An excavator root rake hangs from two upright ears. Behind the top cross tube they need a common footing that ties them to the frame and to each other.

Measured from the tube's axis and the rake's middle:
- The tube is 100 mm square with 15 mm corners; its top is 50 mm up.
- Two upright frame plates, 16 mm thick, are centred 146 mm to each side. Their top edges are level with the tube's top and run back to 284 mm. They are welded on from below with 10 mm fillets.
- The ears, 20 mm thick, stand directly above those plates. Each has a 12 mm fillet along both sides.
- The coupler's rear boss comes down to 123 mm above the axis, and its wedge works beyond 325 mm back. Keep clear of both.
- With a stump on an end tine, one ear may press down with 100 kN, 197 mm back.
- Rain and mud must not collect.
- 150 a year.

Because each ear stands over a frame plate, the 100 kN goes straight through the footing, which is squeezed and hardly bent. A flat 16 mm S355 plate is enough, laser cut to a plain rectangle with 15 mm corners.

The weld lands set its size. Across the rake the ears' outer faces are 312 mm apart; with 16 mm beyond each for the 12 mm fillet, the plate is 344 mm wide. Lengthwise it starts 25 mm behind the tube's axis and ends at 300 mm. That is 16 mm past the frame plates, so their end welds have somewhere to sit, and it stops short of the wedge.

On the tube it laps 25 mm, of which 10 mm is on the flat. The groove over the rounded corner must be welded full. The plate's top is 66 mm above the axis, well below the boss, and its open rear edge lets water run off.

CAD program (CadQuery, mm):

```python
"""Ear base. Lies level on the top tube and the frame plates, and ties the ears to them and to each other.

Y runs toward the back and Z upward. The origin is the middle of the front lower edge, 25 mm behind the tube's axis
and 50 mm above it.
"""

import cadquery as cq

PLATE_T = 16
EAR_T = 20
EAR_GAP = 272
BASE_L, BASE_LAND, BASE_R = 275, 16, 15

result = (
    cq.Workplane("XY")
    .box(EAR_GAP + 2 * (EAR_T + BASE_LAND), BASE_L, PLATE_T, centered=(True, False, False))
    .edges("|Z")
    .fillet(BASE_R)
)
```
